The last gear of a chain hoist sits on the chain wheel's shaft and turns it. What it has to suit:
- a pinion of module 1, 16 teeth, shift +0.3, 16 mm wide, at 47 mm centre distance; the ratio is 4.875;
- a 15 mm ground shaft with a 5 × 5 × 12 parallel key, 3 mm deep in the shaft;
- a 20 mm spacer on one side and a retaining clip on the other, 14 mm apart;
- a clutch disc, 44 mm across, on the pinion's axis. It turns in a plane 15 mm from the spacer's face, so it overlaps this gear.

The torque is 14 Nm in normal work and 21 Nm when the overload clutch slips, in both directions. The gear runs in grease in a closed case. We need 100 a year.

With 16 teeth on the pinion, the ratio asks for 78. The centre distance is then exactly the standard 47 mm, so this gear takes a shift of -0.3 to balance the pinion's.

The clutch disc passes 1 mm from the outer face, so the rim can't grow that way, and spacer and clip leave no length for a longer hub. I make the gear a plain disc, 14 mm thick from bore to teeth. That also lets the hob run out freely at both faces. The pinion is 1 mm wider at each side, so the full width always carries.

At 21 Nm the teeth carry 21 / 0.039 = 540 N. The key is worked harder: 2.8 kN on 2 × 7 mm of straight flank is 200 MPa, reached only when the clutch slips.

The blank is turned from 16MnCr5, the keyway broached and the teeth hobbed. After case-hardening the bore is ground, since it has distorted by then.

The part in CadQuery (millimetres):

```python
"""Output gear. The shaft's axis is z; the spacer's face lies at z = -51, the clip's at z = -65."""

import math
import cadquery as cq

LEAD_IN = 0.5
OUTPUT_GEAR = (1, 78, -0.3)
BACKLASH = 0.06
B6002 = (15, 32, 9)
OUTPUT_GEAR_Z = (-65, -51)
OUTPUT_KEY = (5, 12, 3, -57)  # DIN 6885: width, length, depth in the shaft, middle


def polar(r, degrees):
    return r * math.cos(math.radians(degrees)), r * math.sin(math.radians(degrees))


def keyway_reach(bore, key):
    return bore / 2 + key[0] - key[2] + 0.3


def tip_radius(module, teeth, shift):
    return module * (teeth / 2 + 1 + shift)


def gear_outline(plane, module, teeth, shift):
    """Involute teeth of 20 degrees, one of them on +x."""
    angle, pitch = math.radians(20), module * teeth / 2
    base, root, tip = pitch * math.cos(angle), pitch + module * (shift - 1.25), tip_radius(module, teeth, shift)
    thickness = module * (math.pi / 2 + 2 * shift * math.tan(angle)) - BACKLASH

    def half(r):
        roll = math.acos(min(base / r, 1))
        return math.degrees(thickness / (2 * pitch) + math.tan(angle) - angle - math.tan(roll) + roll)

    low = root + 0.3 * module
    middle = (low + tip) / 2
    foot = half(low) + math.degrees(0.2 * module / root)
    wire = plane.moveTo(*polar(root, -foot))
    for k in range(teeth):
        turn = 360 * k / teeth
        if k > 0:
            wire = wire.lineTo(*polar(root, turn - foot))
        wire = (
            wire.lineTo(*polar(low, turn - half(low)))
            .threePointArc(polar(middle, turn - half(middle)), polar(tip, turn - half(tip)))
            .lineTo(*polar(tip, turn + half(tip)))
            .threePointArc(polar(middle, turn + half(middle)), polar(low, turn + half(low)))
            .lineTo(*polar(root, turn + foot))
        )
    return wire.close()


(low, high), bore = OUTPUT_GEAR_Z, B6002[0]

keyway = cq.Workplane("XY", origin=(0, 0, low)).box(
    keyway_reach(bore, OUTPUT_KEY), OUTPUT_KEY[0], high - low, centered=(False, True, False)
)

wheel = (
    gear_outline(cq.Workplane("XY", origin=(0, 0, low)), *OUTPUT_GEAR)
    .extrude(high - low)
    # A seat with a lead-in.
    .faces(">Z")
    .workplane(origin=(0, 0, high))
    .cskHole(bore, bore + 2 * LEAD_IN, 90)
    .cut(keyway)
)

result = wheel
```
